In this servo's gear train, one wheel must turn round a fixed bridge that stands in its middle. Design that wheel. Heights are from the deck, radii from the wheel's own axis.

- The bridge is 6.6 across up to 3.2, then 3.8 across up to 5.2.
- The driving pinion is 9.0 away: 11 teeth, module 0.3, 20°, shift +0.45, from 1.0 to 2.9. The ratio is 49:11.
- A steel pinion is pressed in from above. Its knurled stub, 2.68 across and 2.1 long, ends on the bridge's top at 5.2 and turns there; its teeth start at 7.3.
- On the driving pinion's axis, a wide wheel runs below 1.0, a 7.6 round pinion from 2.9 to 7.6, and another wide wheel above that.
- The case leaves a radius of 7.85.

At stall it passes 0.18 N m; free, it runs at 800 rpm, greased. The moulded centre distance strays by up to 0.1. 200,000 a year.

The toothed rim has to lie low, at the driving pinion, while the pressed pinion sits above the bridge. That makes a hat: a rim with 49 teeth, a round wall, and a web on top.

At the pitch radius of 7.35 the teeth carry 0.18 / 0.00735 = 24 N. Over a 1.3 face and module 0.3 that is 63 MPa before the tooth's form is counted, too much for plastic, so it is brass C360. The rim runs from 1.3 to 2.6, with 0.3 free above and below. A shift of -0.45 would match the pinion's +0.45 at a centre distance of 9.0, but not bear the full stray: 0.1 closer takes 2 x 0.1 x tan 20° = 0.073 of backlash and 0.1 of tip clearance, and there would be only 0.05 and 0.075, so it would jam. The wheel's shift is therefore -0.57, its teeth cut 0.036 deeper on a blank 0.072 smaller; that gives 0.05 + 2 x 0.036 x tan 20° = 0.076 and 0.075 + 0.036 = 0.111. With the centres 0.1 further apart, the contact ratio is still 1.02. The brass pays for it: at the base circle the teeth are 0.485 thick instead of 0.509, which raises their root stress at stall by 10%, from 0.8 to 0.9 of yield.

The hat is 9.8 across, 0.3 from the neighbouring pinion's tips. Its 7.4 hollow leaves 0.4 round the bridge. The web is 2.0 thick, so the pinion's stub stands out by 0.1 and takes the rubbing. The bore is 2.6, for a grip of 0.08 on the knurl.

Hat, rim and bore are turned in one holding, the hollow in a second, and the teeth are hobbed on the bore.

CAD program (FreeCAD, mm):

```python
"""Wheel B. Hat-shaped wheel that stands over the bridge. Origin: its underside."""

import FreeCAD as App
import Part
from FreeCAD import Vector
from math import acos, cos, pi, radians, sin, tan

LEAD_IN = 0.3


class Teeth:
    def __init__(self, module, count, shift, pressure_angle=20, backlash=0):
        self.module = module
        self.count = count
        self.shift = shift
        self.pressure_angle = pressure_angle
        self.backlash = backlash

    @property
    def pitch_r(self):
        return self.module * self.count / 2

    @property
    def tip_r(self):
        return self.pitch_r + self.module * (1 + self.shift)

    @property
    def root_r(self):
        return self.pitch_r - self.module * (1.25 - self.shift)


def stage(module, pinion, wheel, shift, backlash, angle=20):
    """A pinion and its wheel; their shifts cancel, so the centre distance stays the standard one."""
    return Teeth(module, pinion, shift, angle), Teeth(module, wheel, -shift, angle, backlash)


FAST_BACKLASH = 0.05
PINION_A, WHEEL_B = stage(0.3, 11, 49, 0.45, FAST_BACKLASH)
WHEEL_B.shift = -0.57  # beyond the pinion's, so that the mesh still turns with its centres 0.1 closer
DECK_Z, DECK_T = 23.1, 1.0  # heights (_Z) count from the case's base; the deck's top, from which the brief counts, is at DECK_Z + DECK_T
GEAR_GAP = 0.3
THRUST = 0.1  # by which a pinion's stub stands out of its wheel, and a bush out of its seat
EDGE = 0.1  # chamfer of small turned edges
WHEEL_A_T = 0.8
WHEEL_B_T = 1.3
OUTPUT_WHEEL_T = 4.4
WHEEL_B_BORE = 2.6
WHEEL_A_Z = DECK_Z + DECK_T + 2 * THRUST
WHEEL_B_Z = WHEEL_A_Z + WHEEL_A_T + GEAR_GAP
OUTPUT_Z = WHEEL_B_Z + WHEEL_B_T + GEAR_GAP
HAT_TOP_Z = OUTPUT_Z + OUTPUT_WHEEL_T
HAT_D, HAT_HOLLOW_D, HAT_WEB = 9.8, 7.4, 2.0


def toothed(teeth):
    """Involute teeth, the first on +X."""
    alpha, tip_r = radians(teeth.pressure_angle), teeth.tip_r
    base_r = teeth.pitch_r * cos(alpha)
    thickness = teeth.module * (pi / 2 + 2 * teeth.shift * tan(alpha)) - teeth.backlash

    def half_angle(r):
        roll = acos(min(base_r / r, 1))
        return thickness / (2 * teeth.pitch_r) + tan(alpha) - alpha - tan(roll) + roll

    def point(r, angle):
        return Vector(r * cos(angle), r * sin(angle), 0)

    radii, pitch = (base_r, (base_r + tip_r) / 2, tip_r), 2 * pi / teeth.count
    foot = half_angle(base_r)
    outline = []
    for middle in (k * pitch for k in range(teeth.count)):
        rising = [point(r, middle - half_angle(r)) for r in radii]
        falling = [point(r, middle + half_angle(r)) for r in reversed(radii)]
        outline += [
            Part.LineSegment(point(teeth.root_r, middle - foot), rising[0]),
            Part.Arc(*rising),
            Part.Arc(rising[-1], point(tip_r, middle), falling[0]),
            Part.Arc(*falling),
            Part.LineSegment(falling[-1], point(teeth.root_r, middle + foot)),
            Part.Arc(*(point(teeth.root_r, middle + a) for a in (foot, pitch / 2, pitch - foot))),
        ]
    return Part.Face(Part.Wire([curve.toShape() for curve in outline]))


top = HAT_TOP_Z - WHEEL_B_Z
hat = Part.makeCylinder(HAT_D / 2, top)
hat = hat.makeChamfer(LEAD_IN, [e for e in hat.Edges if e.CenterOfMass.z > top - 0.01])

wheel = toothed(WHEEL_B).extrude(Vector(0, 0, WHEEL_B_T))
wheel = wheel.fuse(hat).removeSplitter()
wheel = wheel.cut(Part.makeCylinder(HAT_HOLLOW_D / 2, top - HAT_WEB))
wheel = wheel.cut(Part.makeCylinder(WHEEL_B_BORE / 2, top))
wheel = wheel.cut(Part.makeCone(WHEEL_B_BORE / 2, WHEEL_B_BORE / 2 + EDGE, EDGE, Vector(0, 0, top - EDGE)))

result = wheel.removeSplitter()
Part.show(result)
```
